Below the rotating wrist of a vacuum lifter, a flange and the gripper are screwed together with a soft sponge ring between. This part lies between flange and sponge, backs the sponge, and shields the wrist from stones.

Datum: the wrist's axis.
- Above: a steel flange, 120 mm across, with a 48 mm air passage.
- Below: the sponge, 160 mm across, which must be covered completely, and four 12 mm spacer sleeves.
- Four M6 screws pass through, at ±26 and ±46 mm from the axis; their clamping force goes through the part.
- Somebody may lean on its rim with 300 N.
- The air passage must stay clear and airtight.
- The operator moves it with every lift, so weight counts. Outdoors.
- 40 needed each year.

A flat ring does all of this but one thing: bare on the flange, metal on metal, its upper face would let some air in. So before it is screwed on, that face gets a thin, closed ring of sealing compound, about 70 mm across, between the bore and the screws. This leaves 11 mm to the bore, which keeps the compound out of the air passage when the screws squeeze it flat. I cut the disc by laser from 6.35 mm aluminium 6061-T6, which needs no paint and weighs about a third of steel.

The outside is 180 mm: it covers the sponge with 10 mm to spare all round, so a stone meets metal first. The bore is 48 mm, the same as the flange's passage, and leaves no step in the air. Four 6.6 mm holes pass the M6 screws.

Thickness comes from the rim. Whoever leans on it presses it down, away from the flange, so it bends over the spacers. On the two sides where these stand only 26 mm from the axis, the lever is 64 mm, and 300 N there makes 19 Nm. If some 60 mm of the plate's width shares it, the stress is about 48 MPa, a fifth of the alloy's yield strength. The plate also has to stay flat, because the sponge seals against it. Around the screws the flange backs it; beyond the flange only its own thickness holds it against the sponge's push.

The part in OpenSCAD (millimetres):

```openscad
// Guard disc.

$fn = 96;

eps = 0.01;

AIR_D = 48;
ADAPTER_SCREWS = [for (i = [-1, 1], j = [-1, 1]) [i * 26, j * 46]];
DISC_D = 180;
DISC_T = 6.35;
hole = 6.6;

// the upper face gets a closed ring of sealing compound, 70 across, before it is screwed on
difference() {
    cylinder(d = DISC_D, h = DISC_T, $fn = 240);
    translate([0, 0, -eps])
        cylinder(d = AIR_D, h = DISC_T + 2 * eps);
    for (p = ADAPTER_SCREWS)
        translate([p[0], p[1], -eps])
            cylinder(d = hole, h = DISC_T + 2 * eps);
}
```
